Please design the fixed ring that holds the tool flange's bearing and seal in a robot's wrist.

Heights are from the wrist casting's front face, outward. The casting has an 83 H7 bore and twelve M4 threads on a 92 mm circle. A crossed roller bearing, 76 mm outside, lies from −3 to 5; its outer ring rests on a loose ring below and must be clamped from above. That clamping ends on an aluminium shoulder of only 430 mm², so keep the total under 25 kN. The seal is 73 mm outside and 4 mm thick, on a 65 mm shaft. The turning flange spreads to 84 mm from height 20 on.

The flange carries a bevel gear, so centring matters. It also has a zero mark, which needs a partner. Tilt from the payload is 16 N m. Grease inside, spatter outside. 3,000 a year.

The ring must clamp the bearing and centre it, so its screws have to pull on the bearing's ring and not on the casting. I put the inner shoulder at 5 and start the flange at 0.15: the bearing seats first and a small gap stays under the flange. Flange sealant goes into that gap all round, as grease could creep out there.

Twelve M4 screws at 1.5 N m pull with about 1.9 kN each, 22.5 kN in all, or 52 MPa on the aluminium shoulder. The tilt adds only 4 × 16/(12 × 0.092) = 58 N to the worst screw.

It is C45, turned in two chuckings. The pilot is ground to 82.99 mm for its 83 mm bore, as play there would shift the bevel's mesh. The flange is 99 mm across and just covers the screw heads. Above it the nose is 84 mm across, which leaves 0.5 mm beside the heads and matches the turning flange. It ends at 18, 2 mm below that flange, with the seal in its mouth. The zero mark is a 2 mm drilled dot on the nose.

The part in build123d (millimetres):

```python
"""J6 housing. Stations count outward along its axis, and the wrist casting's front face, the brief's zero, lies at 70."""

import math
from collections import namedtuple
from types import SimpleNamespace as Sizes
from build123d import *

Turned = namedtuple("Turned", "start outside inside edge cone", defaults=((), 0.5, None))  # cone, to enter a lip seal: which end, its diameter, length
Flat = namedtuple("Flat", "plane corners height fit", defaults=("",))  # a milled face, free up to that height; fit: of a slot's width
Bore = namedtuple("Bore", "plane steps points", defaults=([(0, 0)],))  # steps: (diameter, depth) or (diameter, depth, "H7")
Holes = namedtuple("Holes", "plane points d depth thread threaded sink reamed pitch tip", defaults=(0, 0, 0, False, 0, 140))  # tip: the angle of the drill's point
Screws = namedtuple("Screws", "plane points size length grip kind", defaults=("ISO4762",))  # plane: the tapped face
Groove = namedtuple("Groove", "plane d island depth")  # in a face, round its origin
Ring = namedtuple("Ring", "bore outside width")


def circle_of(diameter, count, first=0.0):
    turns = [math.radians(first + 360 * k / count) for k in range(count)]
    return [(diameter / 2 * math.cos(t), diameter / 2 * math.sin(t)) for t in turns]


def oblong(u0, u1, v0, v1, radius=0):
    return [(u0, v0, radius), (u1, v0, radius), (u1, v1, radius), (u0, v1, radius)]


def back(plane, station):
    """The face at a station of an axis that looks back along it."""
    return Plane(plane.offset(station).origin, plane.x_dir, -plane.z_dir)


FLANGE_OUT = 100
UP = Plane.XY
AHEAD = Plane.YZ
CLOSE_PLAY = 0.01
PRESS = 0.08
NIP = 0.15
LEAD_IN = 0.5
JIG_DRILL_TIP = 118
CLEARANCE = {3: 3.4, 4: 4.5, 5: 5.5, 6: 6.6, 8: 9, 10: 11, 12: 13.5, 16: 18}
ZERO_MARK = Sizes(d=2, depth=1.5)


def cleared(screws, plane=None, depth=None):
    """Their clearance holes, from the heads' side unless another face is given."""
    sink = 2.24 * screws.size if screws.kind == "ISO10642" else 0
    return Holes(plane or screws.plane.offset(screws.grip), screws.points, CLEARANCE[screws.size], depth or screws.grip, sink=sink)


def zero_mark(plane):
    """One of the two witness marks that stand in line when an axis is at zero"""
    return Holes(plane, [(0, 0)], ZERO_MARK.d, ZERO_MARK.depth, tip=JIG_DRILL_TIP)


def rim_at(axis, d, station, angle):
    """The face that touches a round of that diameter: x along its circle, y along its axis."""
    return Plane(axis.location * Rot(0, 0, angle) * Pos(d / 2, 0, station) * AHEAD.location)


CROSSED_ROLLER = Ring(60, 76, 8)
WRIST_SEAL = Ring(65, 73, 4)
TAIL_SEAL = Ring(55, 63, 4)
WRIST_RING = Sizes(across=98, back=30, wall=35.5, front=70, room=79.6, seat=83)
J6_BEARING = 67
J6_HOUSING = Turned(J6_BEARING + 2 * NIP, [(WRIST_RING.seat - CLOSE_PLAY, WRIST_RING.front + NIP), (99, 76), (84, 88)], [(CROSSED_ROLLER.outside, 75), (71, 88 - WRIST_SEAL.width), (WRIST_SEAL.outside, 88)])
FLANGE = Turned(27, [(TAIL_SEAL.bore, 40), (TAIL_SEAL.bore + PRESS, J6_BEARING + NIP), (CROSSED_ROLLER.bore, 75), (WRIST_SEAL.bore, 90), (84, FLANGE_OUT)], [(50, FLANGE_OUT)], cone=(-1, 52, 4))
J6_SCREWS = Screws(AHEAD.offset(WRIST_RING.front), circle_of(92, 12, 15), 4, 14, 6)  # tightened crosswise to 1.5 N m: they clamp the bearing on a narrow aluminium shoulder


def corners(points, inset=0.0, least=1):
    """An outline drawn in by inset: for each corner its one point, or start, middle, end and centre of its round."""
    p = [Vector(u, v) for u, v, *_ in points]
    sense = math.copysign(1, sum(a.cross(b).Z for a, b in zip(p, p[1:] + p[:1])))
    out = []
    for k, here in enumerate(p):
        a, b = (here - p[k - 1]).normalized(), (p[(k + 1) % len(p)] - here).normalized()
        turn = math.atan2(a.cross(b).Z, a.dot(b)) * sense
        inward = Vector(-(a + b).Y, (a + b).X).normalized() * sense
        here += inward * (inset / math.cos(turn / 2))
        if len(points[k]) < 3 or not points[k][2]:
            out.append([here])
            continue
        convex = math.copysign(1, turn)
        r = max(points[k][2] - convex * inset, least)
        run, centre = r * abs(math.tan(turn / 2)), here + inward * (convex * r / math.cos(turn / 2))
        out.append([here - a * run, centre - inward * (convex * r), here + b * run, centre])
    return out


def sketch(points, plane=Plane.XY, inset=0.0):
    """The face inside an outline, looking the way of its plane."""
    clockwise = sum(a[0] * b[1] - a[1] * b[0] for a, b in zip(points, [*points[1:], points[0]])) < 0
    found = corners(points[::-1] if clockwise else points, inset)
    edges = []
    for here, following in zip(found, found[1:] + found[:1]):
        if len(here) > 1:
            edges.append(Edge.make_three_point_arc(*here[:3]))
        edges.append(Edge.make_line(here[:3][-1], following[0]))
    face = Face(Wire(edges))
    return plane * (face if face.normal_at().Z > 0 else -face)


def contour(start, steps, edge, sign, cone=None):
    """Radius and station along the outside (sign 1) or the bore (-1) of a round piece, with its edges chamfered."""
    points = []
    for k, (d, end) in enumerate(steps):
        r, begin = d / 2, steps[k - 1][1] if k else start
        drops = [sign * (d - steps[n][0]) / 2 if 0 <= n < len(steps) else edge for n in (k - 1, k + 1)]
        first, last = (min(edge, max(drop, 0)) for drop in drops)
        points += [(r - sign * first, begin), (r, begin + first)] if first else [(r, begin)]
        points += [(r, end - last), (r - sign * last, end)] if last else [(r, end)]
    if cone:
        side, d, length = cone
        (_, end), (r, _), *rest = points[::-side]
        points = [(d / 2, end), (r, end - side * length), *rest][::-side]
    return [p for k, p in enumerate(points) if not k or math.dist(p, points[k - 1]) > 1e-6]


def half_section(piece):
    outside = contour(piece.start, piece.outside, piece.edge, 1, piece.cone)
    inside = contour(piece.start, piece.inside, piece.edge, -1) or [(0, piece.start), (0, outside[-1][1])]
    return sketch(outside + inside[::-1], Plane.XZ)


def hole_section(holes):
    r = (holes.thread or holes.d) / 2
    mouth = [(0, 1), (holes.sink / 2, 1), (holes.sink / 2, 0), (r, r - holes.sink / 2)] if holes.sink else [(0, 1), (r, 1)]
    core = [(r, -holes.threaded), (holes.d / 2, -holes.threaded)] if 0 < holes.threaded < holes.depth else []
    r = holes.d / 2 if core else r
    return [*mouth, *core, (r, -holes.depth), (0, -holes.depth - r / math.tan(math.radians(holes.tip / 2)))]


def bore_section(bore):
    points, top = [(0, 0)], 0
    for d, depth, *fit in bore.steps:
        points += [(d / 2 + LEAD_IN, -top), (d / 2, -top - LEAD_IN)] if fit else [(d / 2, -top)]
        points.append((d / 2, -depth))
        top = depth
    return [*points, (0, -top)]


def machine(*features):
    """Cuts flats, bores and holes into the piece that is being built."""
    patterns = {Bore: [], Holes: []}
    for feature in features:
        if isinstance(feature, Flat):
            extrude(sketch(feature.corners, feature.plane), feature.height, mode=Mode.SUBTRACT)
        elif isinstance(feature, Groove):
            section = sketch(oblong(feature.island / 2, feature.d / 2, -feature.depth, 0), Plane.XZ)
            add(feature.plane * Solid.revolve(section, 360, Axis.Z), mode=Mode.SUBTRACT)
        else:
            section = bore_section(feature) if isinstance(feature, Bore) else hole_section(feature)
            tool = Solid.revolve(sketch(section, Plane.XZ), 360, Axis.Z)
            patterns[type(feature)] += [feature.plane * Pos(*p) * tool for p in feature.points]
    for pattern in filter(None, patterns.values()):
        add(pattern, mode=Mode.SUBTRACT)


def turned(piece, *features):
    with BuildPart() as part:
        revolve(half_section(piece), Axis.Z)
        machine(*features)
    return part.part


def on_axis(screws, station, facing=1):
    """A set of screws as a round piece sees it, about its own axis."""
    return screws._replace(plane=UP.offset(station) if facing > 0 else back(UP, station))


J6_HOUSING_MARK, FLANGE_MARK = (zero_mark(rim_at(UP, piece.outside[-1][0], piece.outside[-1][1] - 5, 180)) for piece in (J6_HOUSING, FLANGE))
J6_HOUSING_CUTS = [cleared(on_axis(J6_SCREWS, WRIST_RING.front))]

result = turned(J6_HOUSING, *J6_HOUSING_CUTS, J6_HOUSING_MARK)
```
